A hand-held meter has a hard front shell that needs a soft covering where a gloved hand holds it and where it lands after a 1 m fall. Datum: x from the centre line, y up from the foot, z = 0 at the case's seam, front toward −z.

- Covered shell: foot of R41.8 about (0, 43), with corners of R10.8; sides at x ±26.2 up to y 96, waisted to ±24.5 at y 119 and out again to ±26.1 at y 138; 3° draft; front at z −13.8, its edge R3.3.
- Bare panel, front at z −15, to end flush with the covering. Its border runs up x ±21.1 from a foot arc of R43 whose lowest point is y 5.4. On the −x side it leaves at y 72 and curves through (−5.5, 114.8) to (29, 133.8). The +x side is bare from y 79 to 133.8.
- Hand guard: stop at R131.85 about (0, 267.6).
- Trigger opening: x over 14, y over 99.3, from the seam to z −8.2; the trigger in it reaches z −8.
- Rear shell: a like covering, which meets this one at the seam.
- The hand must not slip lengthwise.
- 100,000 a year.

The covering has to stay on without edges that a glove can peel, so I mould it in TPE as a second shot directly over the shell. The skin is 1.2 mm thick, exactly the step between the covered front at 13.8 mm and the bare panel at 15 mm. Along the panel and the guard it therefore ends against a wall of hard plastic and lies flush with it. At the seam it meets the rear covering edge to edge. At the trigger's opening about 5 mm of its edge has no such wall, but the trigger lies 0.2 mm behind it through its whole travel and leaves a glove no way under.

Against slipping, four rounded scallops stand on each side, 14.5 mm apart from y 25.5 to 69. Each is part of a 10 mm radius and rises 1.2 mm beyond the side, so the rubber is about twice as thick at its crest, where the palm presses. The skin also wraps the foot, which takes an upright fall. The scallops draft by 4.5° and the sides by 3°, both toward the front, so the grip leaves the mould with the shell. The outer edge is rounded to 4.5 mm for the hand. The trigger's opening is cut straight through the skin.

CAD program (CadQuery, mm):

```python
"""Front grip."""

import math
import cadquery as cq

HALF_W, FOOT_R, CORNER_R = 27.4, 43, 12
WAIST = [(HALF_W, 96, 100), (25, 119, 120)]  # x, y and radius of each turn of the side
SHOULDER = (28.7, 150)
FACE, EDGE_R, CASE_DRAFT = 15, 4.5, 3  # seam to back and to front
SKIN = 1.2
GUARD_Y = 141.6
GUARD_R = 126
GUARD_W = 8.5
BAND_X, BAND_Y, BAND_END = 21.1, 5.4, 79  # inner edge of the grip
SWOOP = [(29, 133.8), (-5.5, 114.8), (-BAND_X, 72)]
SCALLOP_YS, SCALLOP_R, SCALLOP_H = [25.5 + 14.5 * i for i in range(4)], 10, 1.2
JAW_IN = 14.3
BASE_H = 8
JAW_PLAY = 0.2
POCKET_Y = 99.3


def disc(r, x, y, h, taper):
    """A round block that narrows by its draft toward the top."""
    top = r - h * math.tan(math.radians(taper))
    return cq.Workplane(obj=cq.Solid.makeCone(r, top, h, cq.Vector(x, y, 0)))


def rounded(outline, *corners):
    """The face inside the outline, with a radius at each corner (x, y, r)."""
    face = cq.Face.makeFromWires(outline.val())
    for x, y, r in corners:
        corner = min(face.Vertices(), key=lambda v: math.hypot(v.X - x, v.Y - y))
        face = face.fillet2D(r, [corner])
    return cq.Workplane(obj=face)


def footed(half, y):
    """The round foot that starts at height y, as far as half to each side."""
    top = y + FOOT_R - math.sqrt(FOOT_R**2 - half**2)
    return (-half, top), (0, y), (half, top)


def case_outline():
    foot = footed(HALF_W, 0)
    side = [*[(x, y) for x, y, _ in WAIST], SHOULDER]
    outline = (
        cq.Workplane("XY")
        .moveTo(*foot[0])
        .threePointArc(foot[1], foot[2])
        .polyline([*side, *[(-x, y) for x, y in side[::-1]]], includeCurrent=True)
        .close()
    )
    turns = [(*foot[2], CORNER_R), *WAIST]
    return rounded(outline, *[(s * x, y, r) for x, y, r in turns for s in (1, -1)])


def case_body(inset=0, floor=0):
    """The drafted case; starting it lower brings its sides in by the inset at the seam."""
    below = inset / math.tan(math.radians(CASE_DRAFT))
    return (
        case_outline()
        .extrude(FACE - floor + below, taper=CASE_DRAFT)
        .faces(">Z")
        .edges()
        .fillet(EDGE_R - inset)
        .translate((0, 0, -below))
    )


def bare_zone():
    """Where the hard shell shows: the panel on its face, and the guard."""
    height, taper = FACE + 1, 0.7

    # lower panel, between the two sides of the grip
    foot = footed(BAND_X, BAND_Y)
    panel = rounded(
        cq.Workplane("XY")
        .moveTo(*foot[0])
        .threePointArc(foot[1], foot[2])
        .lineTo(BAND_X, BAND_END - 5)
        .lineTo(-BAND_X, BAND_END - 5)
        .close(),
        (*foot[0], 5),
        (*foot[2], 5),
    ).extrude(height, taper=taper)

    # upper panel, over the end of the right side and under the swoop
    upper = rounded(
        cq.Workplane("XY")
        .polyline([
            (-40, BAND_END - 15),
            (BAND_X - 0.5, BAND_END - 15),
            (BAND_X + 1, BAND_END),
            (60, BAND_END),
            (60, 140),
            (-40, 140),
        ])
        .close(),
        (BAND_X + 1, BAND_END, 2.5),
    ).extrude(height, taper=taper)
    arc = cq.Edge.makeThreePointArc(*[cq.Vector(x, y, 0) for x, y in SWOOP])
    center = arc.arcCenter()
    upper = upper.intersect(disc(arc.radius(), center.x, center.y, height, taper))

    guard = disc(GUARD_R + GUARD_W / 2 + 1.6, 0, GUARD_Y + GUARD_R, height, taper)
    return panel.union(upper).union(guard)


def skin():
    body = case_body()
    scallop = disc(SCALLOP_R, 0, 0, FACE - 1.5, 4.5).faces(">Z").edges().fillet(5)
    for s in (-1, 1):
        for y in SCALLOP_YS:
            body = body.union(scallop.translate((s * (HALF_W + SCALLOP_H - SCALLOP_R), y, 0)))
    return body.cut(case_body(SKIN, SKIN)).cut(bare_zone())


def trigger_slot():
    x0, x1, y0, y1 = JAW_IN - 0.3, 50, POCKET_Y, 170
    return (
        cq.Workplane("XY")
        .center((x0 + x1) / 2, (y0 + y1) / 2)
        .rect(x1 - x0, y1 - y0)
        .extrude(BASE_H + JAW_PLAY, taper=1)
    )


grip = skin().cut(trigger_slot()).mirror("XY")

result = grip
```
